Body of a servo motor, holding the stator between two end brackets. Datum: front end face on the axis; z rearward, y up; mm.
- Bracket faces 124 apart; spigots 5 deep, 121.96 front and 119.96 rear, with O-rings. From the front one a skirt, 120.96 outside, runs on to z 19.5 and keeps the stator from moving forward.
- Steel stator, 122.1 outside, z 20 to 100, stopped at its rear; 28.7 N m, 110 °C.
- Its 5 × 5 × 16 key lies along z on top, centred at z 90.
- M5 bolts at (36, 58.5) and quarter turns; 4 mm dowels at (−36, 58.5), 4.5 into each end.
- Terminal box on a flat at y 65: M4 screws at x ±28.5, z 92 and 116; lead bush 36 × 8 at z 115; M4 earth lug at x 13.5, z 104.5, pointing forward, on bare metal.
- Inside 130 square; M8 screw heads pass at (±51.3, ±51.3).
- 10,000 a year.

The section is constant apart from the bores, so I extrude it in 6063-T6 and saw it to length. The profile brings the four corner channels for the M8 heads and leaves solid arms for the bolts. Walls are 4 mm at the flats and about 3.3 at the channel floors.

The bore is 122, which grips the stator by 0.1, and drops to 120 at z 100 as its stop. Aluminium outgrows steel by 0.0014 mm/K here, so the grip ends near 92 °C. The key therefore has a tight 4.97 seat cut through the top wall and carries the torque when hot.

Bolt holes are 5.5. Dowel holes are 4.2, because the spigots do the centring and a closer hole would fight them. Lead-ins at both ends spare the O-rings. The window is milled to the bush, and a pad 0.3 deep gives the lug a flat, bright seat. The M4 box threads are blind, so no water passes them.

The part in OpenSCAD (millimetres):

```openscad
// Frame. Stations count from the motor's mounting face, which lies FLANGE ahead of z = 0.

$fn = 96;
eps = 0.01;

SIZE = 130;
LEAD_IN = 0.5;
CLEARANCE = 5.5;  // M5
PITCH = 0.7;  // M4
FLANGE = 12;
FRAME_LENGTH = 124;
CHANNEL = 41.5;
CHANNEL_FLOOR = 49.5;
CHANNEL_RADIUS = 6;
LOBE_RADIUS = 4.5;
BOLT_AT = [36, 58.5];
DOWEL = 4;
DOWEL_AT = [-36, 58.5];
DOWEL_ROOM = 6;
DOWEL_PLAY = 0.2;  // in the frame: the spigots centre the brackets, and the dowels only clock them
STATOR_SEAT = 122;
FRAME_REAR_BORE = 120;
WINDOW_STATION = 127;
WINDOW_WIDTH = 8;
WINDOW_LENGTH = 36;
EARTH_X = 13.5;
EARTH_STATION = 116.5;
LUG_LENGTH = 10;
EARTH_PAD = 10;
EARTH_PAD_DEPTH = 0.3;  // milled bright and masked for painting
STACK = 80;
STACK_STATION = 32;
STACK_END = STACK_STATION + STACK;
STATOR_KEY = 5;  // DIN 6885
STATOR_KEY_LENGTH = 16;
STATOR_KEY_STATION = 102;
STATOR_KEY_SEAT = STATOR_KEY - 0.03;
BOX_STATION = 112.5;
EAR_MIDDLE = -3.5;
EAR_SCREW_X = 28.5;
EAR_SCREW_PITCH = 24;
EAR_TAP = [4, 7.5, 8.6];

function turned(p, angle) = [
    p.x * cos(angle) - p.y * sin(angle),
    p.x * sin(angle) + p.y * cos(angle)
];

function slope(height, angle) = height * tan(angle);

// A blind tapped hole that runs down from z = 0.
module tapped(size, thread, drilled) {
    core = (size - PITCH) / 2;
    rotate_extrude()
        polygon([
            [0, eps], [size / 2, eps], [size / 2, -thread], [core, -thread],
            [core, -drilled], [0, -drilled - slope(core, 20)]
        ]);
}

// A slot along x, measured over its round ends.
module slot(length, width) {
    hull()
        for (side = [-1, 1])
            translate([side * (length - width) / 2, 0])
                circle(d = width);
}

// Places children on the top face, with z out of the frame.
module on_top(x, station) {
    translate([x, SIZE / 2, station - FLANGE])
        rotate([-90, 0, 0])
            children();
}

// Cuts a profile down from z = 0.
module pocket(depth) {
    translate([0, 0, -depth])
        linear_extrude(depth + eps)
            children();
}

FRAME_CORNERS = [
    for (k = [0:3])
        for (corner = [
            [SIZE / 2, CHANNEL],
            [CHANNEL_FLOOR, CHANNEL],
            [CHANNEL, CHANNEL_FLOOR],
            [CHANNEL, SIZE / 2]
        ])
            turned(corner, 90 * k)
];

module frame_profile() {
    offset(r = LOBE_RADIUS) offset(delta = -LOBE_RADIUS)
        offset(r = -CHANNEL_RADIUS) offset(delta = CHANNEL_RADIUS)
            polygon(FRAME_CORNERS);
}

step = STACK_END - FLANGE;
front = STATOR_SEAT / 2;
rear = FRAME_REAR_BORE / 2;

difference() {
    linear_extrude(FRAME_LENGTH)
        frame_profile();

    // The stator stops on the step in the bore
    rotate_extrude($fn = 360)
        polygon([
            [0, -eps], [front + LEAD_IN, -eps], [front + LEAD_IN, 0],
            [front, 2 * LEAD_IN], [front, step], [rear, step],
            [rear, FRAME_LENGTH - 2 * LEAD_IN], [rear + LEAD_IN, FRAME_LENGTH],
            [rear + LEAD_IN, FRAME_LENGTH + eps], [0, FRAME_LENGTH + eps]
        ]);

    // Bolts
    for (k = [0:3])
        translate(concat(turned(BOLT_AT, 90 * k), [-eps]))
            cylinder(d = CLEARANCE, h = FRAME_LENGTH + 2 * eps);

    // Dowels, at both ends
    for (z = [-eps, FRAME_LENGTH - DOWEL_ROOM])
        translate([DOWEL_AT.x, DOWEL_AT.y, z])
            cylinder(d = DOWEL + DOWEL_PLAY, h = DOWEL_ROOM + eps);

    // Lead window, earth thread and the seat of the stator's key under the box
    on_top(0, WINDOW_STATION)
        pocket(12) slot(WINDOW_LENGTH, WINDOW_WIDTH);
    on_top(EARTH_X, EARTH_STATION)
        pocket(12) circle(d = 4);
    on_top(0, STATOR_KEY_STATION)
        pocket(12) rotate(90) slot(STATOR_KEY_LENGTH, STATOR_KEY_SEAT);

    // Bare pad for the earth lug
    on_top(EARTH_X, EARTH_STATION - LUG_LENGTH / 2)
        pocket(EARTH_PAD_DEPTH) rotate(90) slot(LUG_LENGTH + EARTH_PAD, EARTH_PAD);

    // Screws of the box's ears
    for (x = [-EAR_SCREW_X, EAR_SCREW_X], y = [-EAR_SCREW_PITCH / 2, EAR_SCREW_PITCH / 2])
        on_top(x, BOX_STATION - EAR_MIDDLE - y)
            tapped(EAR_TAP[0], EAR_TAP[1], EAR_TAP[2]);
}
```
